- Holds the battery socket of a drone on a rear landing leg, where the user plugs in a fresh pack several times a day.
- Leg: 18 mm aluminium tube, not to be drilled.
- Socket: a body 14 x 28 mm and 22 mm deep, behind a flange 16 x 46 mm. The long side runs along the leg. Two 2.9 mm tapping screws, 38 mm apart, go through the flange.
- Direction: the plug enters square to the leg, from the rear, beside the leg on its inner side.
- Two thick wires leave the socket's back, which must stay open.
- Load: 100 N, pushing or pulling, along the plug.
- Rain and fertiliser mist.
- 3,000 a year.

The user's push acts beside the leg and tries to twist the holder round it, so the socket sits close in: its centre is 23 mm from the leg's axis. A split collar, 24 mm high with one M3 screw, grips the tube without a hole.

Collar and frame are one moulding in PA6-GF30, which also insulates. The frame is 14 mm deep, with an opening of 14.6 x 28.6 mm at both faces that narrows slightly toward the middle. It runs right through, so the wires leave freely. Small ears at both ends take the tapping screws in 2.4 mm pilot holes.

The web between frame and collar is 14 mm thick, as deep as the frame, and 25 mm high. Frame and collar all but touch here, so a thinner web would leave a groove on each side. A web 4 mm thick and 22 mm high would see 100 x 10.5 / 59 = 18 MPa at 100 N, and its grooves would be only 0.2 mm wide at the root. So sharp a root raises the stress about fourfold, to some 70 MPa at each plugging, which may crack the web in time; and the mould's steel would end there in a knife edge. The full web leaves no groove: it lies flush with the frame's faces and runs 0.5 mm past the collar's ends. It sees 100 x 10.5 / 817 = 1.3 MPa, so the blunt corner where it meets the collar's round needs no radius: even fourfold, that is some 5 MPa. The plastic is about 7 mm thick here and cools slowly, but a small void in its middle does no harm at so low a stress. Whether the collar's friction alone holds against 100 x 23 = 2.3 N m after long use is to be tested.

The model, in CadQuery:

```python
"""Plug holder."""

import cadquery as cq

DRAFT = 1
M3_CLEAR = 3.4
TAPPING_PILOT = 2.3  # ST2.9 screw
LEG_D = 18


def oblong(w, h, r):
    return cq.Sketch().rect(w, h).vertices().fillet(r)


COLLAR_H, COLLAR_EAR, COLLAR_SCREW_X = 24, 5, 16.5
PLUG_X, PLUG_SIZE, PLUG_SCREW_Z, HOLDER_W = -23, (14, 28), 19, 7  # panel socket for an AS150U plug
PLUG_SCREWS = [(PLUG_X, -PLUG_SCREW_Z), (PLUG_X, PLUG_SCREW_Z)]

collar = cq.Workplane("XY").circle((LEG_D + 7) / 2).extrude(COLLAR_H / 2, both=True)

ear = (
    cq.Workplane("XZ")
    .pushPoints([(COLLAR_SCREW_X - 1.5, 0)])
    .placeSketch(oblong(12, COLLAR_H - 2, 4))
    .extrude(COLLAR_EAR, taper=DRAFT)
    .mirror("XZ", union=True)
)

frame = (
    cq.Workplane("XZ")
    .pushPoints([(PLUG_X, 0)])
    .placeSketch(oblong(PLUG_SIZE[0] + 7, PLUG_SIZE[1] + 6, 4))
    .extrude(HOLDER_W, taper=DRAFT)
)
# the web leaves no groove between frame and collar
web = cq.Workplane("XZ").moveTo(-12, 0).rect(5, COLLAR_H + 1).extrude(HOLDER_W, taper=DRAFT)
lugs = (
    cq.Workplane("XZ")
    .pushPoints(PLUG_SCREWS)
    .placeSketch(oblong(7, 8, 3))
    .extrude(HOLDER_W, taper=DRAFT)
)
holder = frame.union(web).union(lugs).mirror("XZ", union=True).union(collar).union(ear)

socket = (
    cq.Workplane("XZ", origin=(0, HOLDER_W, 0))
    .pushPoints([(PLUG_X, 0)])
    .placeSketch(oblong(PLUG_SIZE[0] + 0.6, PLUG_SIZE[1] + 0.6, 2))
    .extrude(HOLDER_W, taper=DRAFT)
    .mirror("XZ", union=True)
)
pilots = (
    cq.Workplane("XZ", origin=(0, HOLDER_W, 0))
    .pushPoints(PLUG_SCREWS)
    .circle((TAPPING_PILOT + 0.1) / 2)
    .extrude(HOLDER_W, taper=0.6)
    .mirror("XZ", union=True)
)
holder = holder.cut(socket).cut(pilots)

bore = cq.Workplane("XY").circle(LEG_D / 2).extrude(COLLAR_H, both=True)
flares = (
    cq.Workplane("XY", origin=(0, 0, -COLLAR_H / 2))
    .circle((LEG_D + 0.8) / 2)
    .extrude(1.5, taper=25)
    .mirror("XY", union=True)
)
slit = cq.Workplane("XY").moveTo(COLLAR_SCREW_X, 0).rect(20, 1.4).extrude(COLLAR_H, both=True)
screw = (
    cq.Workplane("XZ", origin=(0, COLLAR_EAR, 0))
    .moveTo(COLLAR_SCREW_X, 0)
    .circle(M3_CLEAR / 2)
    .extrude(COLLAR_EAR, taper=DRAFT)
    .mirror("XZ", union=True)
)

result = holder.cut(bore).cut(flares).cut(slit).cut(screw)
```
